At the back of a robot's outer arm one piece must carry all connections, 500 a year. Take x from the elbow axis and heights from the frame's underside. The frame ends at x -74, with a ledge at height 35, a 1.5 mm chamfer on the corner between them, and two M4 threads at y ±15, height 23. Two pillars with M3 threads end at 249, at x 48, y ±35. A plastic cover lies on top at 251; its opening is 52 wide and runs from the rear to x 39, and four M4 screws hold it at x 52, y ±21 and x -26, y ±32. On top go a conduit fitting M36 at x -14 and two M12 air fittings at x 24, y ±14. A 12 mm button and a 15-pole D-sub face the rear. Inside, a harness bracket hangs behind the rear face on two M3 screws, y ±13, height 240.5, and a cable clip (M5) sits at x 76, y -5, height 180. The piece needs an earth lead of its own, on an M4 screw. The conduit may tug with 50 N.

One strip of 2 mm S235 does it all: laser cut, bent five times and zinc plated. Separate panels would need joints and more earth leads.

From the frame it starts as a lip on the two M4 threads, steps over the ledge, rises as the rear panel at x -55, turns forward as the top, then drops to a tongue for the cable clip.

The panel alone, 51 mm wide, would bend by 50 x 214³ / (3 x 210,000 x 34) = 23 mm under the conduit's tug, and somewhat more, as the 50 x 214 / 34 = 315 MPa at its foot is past the 235 MPa at which S235 yields: it would stay bent. The top therefore reaches forward to the pillars and is screwed to them.

In the cover's opening the strip is 51 mm wide, 0.5 mm free at each side. Under the cover it widens to 86 mm, to reach pillars and cover screws. Those into the pillars are countersunk, since the cover lies flat on them.

Clinch nuts take the cover screws, the clip and an earth lead, as 2 mm is too thin for good threads.

CAD program (CadQuery, mm):

```python
"""Service bracket."""

import math
import cadquery as cq


def pairs(x, y):
    return [(x, side * y) for side in (-1, 1)]


CONDUIT_HOLE = 36.5
CONE_M3 = 6.72
CONE_M3_HOLE = 4
ARM_R = (63, 42)
LEDGE = 35
TAIL_X = -74
COVER_TOP = 254
COVER_WALL = 3
SLOT_R = 6
SHEET, BEND_R = 2, 2
SERVICE_X, SERVICE_HALF, SERVICE_LIP = -55, 25.5, 16
SERVICE_TOP = COVER_TOP - COVER_WALL
SERVICE_WINGS, SERVICE_FRONT = [(-42, SERVICE_HALF), (-29, 43)], 60  # under the cover
ARM_CONDUIT_X, ARM_AIR, SIDE_SCREW = -14, (24, 14), (-26, 32)
BUTTON_Z, ARM_SOCKET_Z, LIP_SCREW = 185, 141, (15, 23)  # the first two in the rear panel, the last in the lip
BULKHEAD_HOLE = 12.2
DSUB_CUT = (28.8, 11.4)
DSUB_SCREWS = 33.3
DSUB_SLOT = 3.2
LIP_HOLE = 4.5  # ISO 273 medium
CLINCH_HOLE = {4: 5.4, 5: 6.4}
FRONT_SCREW = (52, 21)
PILLAR_AT = (48, 35)
TIE_Z = 230
TIE_SCREW = (10.5, 13)
TIE_TONGUE = 20
TIE_AT = 12
WRIST_TIE, WRIST_W, WRIST_EAR, WRIST_SCREW_Y, WRIST_EARTH_Z = (64, 179), 16, 22, -5, 232  # the service bracket's own tongue: its corner, and the ear for the clip

COVER_SCREWS = pairs(*FRONT_SCREW) + pairs(*SIDE_SCREW)
SERVICE_PATH = [(WRIST_TIE[0] + TIE_TONGUE, WRIST_TIE[1]), WRIST_TIE, (WRIST_TIE[0], SERVICE_TOP - SHEET / 2), (SERVICE_X + SHEET / 2, SERVICE_TOP - SHEET / 2),
                (SERVICE_X + SHEET / 2, LEDGE + SHEET / 2), (TAIL_X - SHEET / 2, LEDGE + SHEET / 2), (TAIL_X - SHEET / 2, SERVICE_LIP)]


def round_corners(body, axis, points, radius):
    """Fillets the edges along Y or Z that stand at these points of the profile."""
    def chosen(edge):
        c = edge.Center()
        spot = (c.x, c.z) if axis == "Y" else (c.x, c.y)
        return any(math.dist(spot, p) < 0.01 for p in points)

    return body.edges("|" + axis).filter(chosen).fillet(radius)


def bent_strip():
    """The strip of sheet whose middle runs through the corners of the path."""
    t = SHEET / 2
    steps = [(0, t), (t, t), (t, t), (-t, t), (-t, t), (-t, t), (-t, 0)]
    over = [(x + dx, z + dz) for (x, z), (dx, dz) in zip(SERVICE_PATH, steps)]
    under = [(x - dx, z - dz) for (x, z), (dx, dz) in zip(SERVICE_PATH, steps)]
    strip = cq.Workplane("XZ").polyline(over + under[::-1]).close().extrude(ARM_R[0], both=True)
    strip = round_corners(strip, "Y", [over[1], under[2], under[3], over[4], under[5]], BEND_R)
    return round_corners(strip, "Y", [under[1], over[2], over[3], under[4], over[5]], BEND_R + SHEET)


def service_outline(rear=TAIL_X - 2 * SHEET, corner=WRIST_TIE[0]):
    """The service bracket from above, with the holes of its top and tongue, all but the countersunk ones."""
    half = [(rear, SERVICE_HALF), *SERVICE_WINGS, (SERVICE_FRONT, SERVICE_WINGS[-1][1])]
    tip = corner + TIE_TONGUE
    ear = corner + 2 * TIE_AT - TIE_TONGUE
    tongue = [(SERVICE_FRONT, -WRIST_W / 2), (ear, -WRIST_W / 2), (ear, -WRIST_EAR),
              (tip, -WRIST_EAR), (tip, WRIST_W / 2), (SERVICE_FRONT, WRIST_W / 2)]
    outline = (
        cq.Workplane("XY")
        .polyline([(x, -y) for x, y in half] + tongue + half[::-1])
        .close()
        .extrude(COVER_TOP)
    )
    outline = round_corners(outline, "Z", pairs(*half[-1]), SLOT_R)
    outline = round_corners(outline, "Z", tongue[2:5], SHEET)
    for points, d in (([(ARM_CONDUIT_X, 0)], CONDUIT_HOLE), (pairs(*ARM_AIR), BULKHEAD_HOLE), (COVER_SCREWS, CLINCH_HOLE[4]),
                      ([(corner + TIE_AT, WRIST_SCREW_Y)], CLINCH_HOLE[5])):
        outline = outline.cut(cq.Workplane("XY").pushPoints(points).circle(d / 2).extrude(COVER_TOP))
    return outline


def dsub_opening(depth):
    """Upright, and open to the holes of its jack screws."""
    plane = cq.Workplane("YZ", origin=(0, 0, ARM_SOCKET_Z))
    window = plane.rect(DSUB_CUT[1], DSUB_CUT[0]).extrude(depth).edges("|X").fillet(2)
    return window.union(plane.slot2D(DSUB_SCREWS + DSUB_SLOT, DSUB_SLOT, 90).extrude(depth))


bracket = bent_strip().intersect(service_outline())

# rear panel and lip
rear = TAIL_X - SHEET
bracket = (
    bracket
    .cut(cq.Workplane("YZ").center(0, BUTTON_Z).circle(BULKHEAD_HOLE / 2).extrude(rear))
    .cut(dsub_opening(rear))
    .cut(
        cq.Workplane("YZ")
        .pushPoints([(-LIP_SCREW[0], LIP_SCREW[1]), LIP_SCREW])
        .circle(LIP_HOLE / 2)
        .extrude(rear)
    )
)

# earth screw above the tongue
bracket = bracket.cut(
    cq.Workplane("YZ", origin=(WRIST_TIE[0], 0, WRIST_EARTH_Z))
    .circle(CLINCH_HOLE[4] / 2)
    .extrude(SHEET, both=True)
)

# pillar screws
bracket = (
    bracket
    .copyWorkplane(cq.Workplane("XY", origin=(0, 0, SERVICE_TOP)))
    .pushPoints(pairs(*PILLAR_AT))
    .cskHole(CONE_M3_HOLE, CONE_M3, 90, depth=SHEET)
)

# harness bracket screws
rear_face = cq.Plane(origin=(SERVICE_X, 0, TIE_Z + TIE_SCREW[0]), xDir=(0, 1, 0), normal=(-1, 0, 0))
bracket = (
    bracket
    .copyWorkplane(cq.Workplane(rear_face))
    .pushPoints([(-TIE_SCREW[1], 0), (TIE_SCREW[1], 0)])
    .cskHole(CONE_M3_HOLE, CONE_M3, 90, depth=SHEET)
)

result = bracket
```
